This plate closes the drive end of an electric gripper's housing and carries its motor, screw bearing and belt tensioner; 200 are needed a year. Seen from outside, y runs right from the middle, z up from the gripper's underside and x out from the housing's face. The gripper's 3 mm bottom plate runs under this one, which can start only at z = 3. The housing offers M4 threads at (±33.5, 20) and (±16.5, 74) and 4 mm pins at (±33, 70). A NEMA 23 motor (38.1 mm pilot, M4 on a 47.14 mm square) sits inside at z = 38.5, and a floating 608 bearing (22 × 7) at z = 89.5. The tensioner seats at x = 8, with an M4 at (26, 36) and M3 at (-4.5, 13.5) and (2.5, 13.5); its arm passes over two motor screws. At x = 4, a tray at z = 108.5 needs M4 at y = ±20.5 and a 3 mm pin at y = -7.5, and side sheets need M3 at z = 9.5, 84.5 and 101; these seat at y = ±38.5 below z = 72 and ±37.5 above 78. A jammed carriage pushes outward with 1,600 N at (±22.5, 97.5).

The motor, the bearing and the tensioner must keep their centres, so I put all their seats in one plate and mill it from 6061-T6. It is 8 mm thick, from the housing's face to the tensioner's plane.

The 22 mm and 38.1 mm bores go right through, which lets each be reamed cleanly. The 608 is 7 mm wide and can slide in its seat when the screw grows warm.

The heads of the housing and motor screws sink 4.4 mm, so the tensioner's arm swings over the motor screws without touching them. The edges step in by 1 mm a side between z = 72 and 78, just below the second side sheet.

The worst load bends the plate about its upper screws: 1,600 × 23.5 = 37.6 N m. The load stands to one side, and the bearing's bore parts the two halves, so I count on one half only. Less its counterbore, 30.7 mm of width remains there, for about 115 MPa. 6061-T6 yields at about 275 MPa, so the plate holds. Two reamed holes take the housing's pins.

The model, in build123d:

```python
"""Motor plate."""

from build123d import *

FLANK_W = 79  # across the outer side sheets and the housing's foot
BOTTOM_T = 3
DECK_Z = 80
LEAD_IN = 0.4
PLATE_T, PLATE_GRIP = 8, 3.6
PLATE_SCREWS = [(s * y, z) for s in (-1, 1) for y, z in ((33.5, 20), (16.5, 74))]
PLATE_DOWELS = [(-33, 70), (33, 70)]
PLATE_WAIST_Z = (72, 78)  # the plate narrows here by the side covers' thickness
TRAY_Z = 108.5
TRACK_Y = 20.5
TRAY_DOWEL_Y = -7.5
TRAY_DOWEL_DEEP = 3.5
SHEET = 1
WING_SCREW_Z = (9.5, 84.5, 101)
SCREW_Z = 89.5
BEARING_D = 22
MOTOR_Z = 38.5
MOTOR_PITCH = 47.14
MOTOR_PILOT_D = 38.1
MOTOR_SCREWS = [(i * MOTOR_PITCH / 2, j * MOTOR_PITCH / 2) for i in (-1, 1) for j in (-1, 1)]
PIVOT_AT = (26, 36)
SEAT_SCREW_Y = (-4.5, 2.5)
SPRING_Z = 13.5
PITCH = {2: 0.4, 3: 0.5, 4: 0.7, 5: 0.8, 6: 1, 8: 1.25}
CORE = {2: 1.6, 3: 2.5, 4: 3.3, 5: 4.2, 6: 5, 8: 6.8}
CLEAR = {2: 2.4, 3: 3.4, 4: 4.5, 6: 6.6}
COUNTERBORE = {3: 6, 4: 7.5, 6: 11}
FIT = 0.02  # a pressed dowel's hole is so much smaller, a slip fit so much looser
RUN_OUT, REAM_STOCK, REAM_OVER = 3, 0.2, 0.6  # pitches drilled past a thread; what a reamer takes, and stops short by
UP = (0, 0, 1)
RIGHT = (1, 0, 0)
LEFT = (-1, 0, 0)
SINK = (Align.CENTER, Align.CENTER, Align.MAX)


def facing(way, points):
    """Places on a face that looks along way."""
    return [Location(Plane(p, z_dir=way)) for p in points]


def level(z, points, way=UP):
    return facing(way, [(x, y, z) for x, y in points])


def across(x, points, way):
    return facing(way, [(x, y, z) for y, z in points])


def both(size, middle=0):
    return middle - size / 2, middle + size / 2


def drilled(d, depth):
    Cylinder(d / 2, depth, align=SINK, mode=Mode.SUBTRACT)


def mouth(d, size=LEAD_IN):
    Cone(d / 2, d / 2 + size, size, align=SINK, mode=Mode.SUBTRACT)


def tapped(d, depth):
    drilled(d, depth)
    drilled(CORE[d], depth + RUN_OUT * PITCH[d])


def reamed(d, depth, blind=True):
    drilled(d, depth)
    if blind:
        drilled(round(d, 1) - REAM_STOCK, depth + REAM_OVER)
    mouth(d)


def counterbored(d, thickness, grip):
    drilled(CLEAR[d], thickness)
    drilled(COUNTERBORE[d], thickness - grip)


def end_plate():
    """The plate before its motor, bearing and tensioner holes. The inner face lies at x = 0, the outer one toward +x."""
    low, high = FLANK_W / 2 - SHEET, FLANK_W / 2 - 2 * SHEET
    half = [(low, BOTTOM_T), (low, PLATE_WAIST_Z[0]), (high, PLATE_WAIST_Z[1]), (high, TRAY_Z)]
    with BuildPart() as plate:
        with BuildSketch(Plane.YZ):
            Polygon(*half, *[(-y, z) for y, z in half[::-1]], align=None)
        extrude(amount=PLATE_T)
        with Locations(*across(PLATE_T, PLATE_SCREWS, RIGHT)):
            counterbored(4, PLATE_T, PLATE_GRIP)
        with Locations(*across(0, PLATE_DOWELS, LEFT)):
            reamed(4 + FIT, PLATE_T, blind=False)
        with Locations(*level(TRAY_Z, [(PLATE_T / 2, y) for y in both(2 * TRACK_Y)])):
            tapped(4, 8)
        with Locations(*level(TRAY_Z, [(PLATE_T / 2, TRAY_DOWEL_Y)])):
            reamed(3 - FIT, TRAY_DOWEL_DEEP)
        for side in (-1, 1):
            with Locations(*facing((0, side, 0), [(PLATE_T / 2, side * (low if z < DECK_Z else high), z) for z in WING_SCREW_Z])):
                tapped(3, 7)
    return plate.part


with BuildPart() as plate:
    add(end_plate())
    with Locations(*across(PLATE_T, [(0, SCREW_Z)], RIGHT)):  # the 608 floats in this seat
        reamed(BEARING_D, PLATE_T, blind=False)
    with Locations(*across(0, [(0, MOTOR_Z)], LEFT)):  # NEMA 23 pilot
        reamed(MOTOR_PILOT_D + FIT, PLATE_T, blind=False)
    with Locations(*across(PLATE_T, [(y, MOTOR_Z + z) for y, z in MOTOR_SCREWS], RIGHT)):
        counterbored(4, PLATE_T, PLATE_GRIP)
    with Locations(*across(PLATE_T, [PIVOT_AT], RIGHT)):
        drilled(4, PLATE_T)  # M4
    with Locations(*across(PLATE_T, [(y, SPRING_Z) for y in SEAT_SCREW_Y], RIGHT)):
        drilled(3, PLATE_T)  # M3

result = plate.part
```
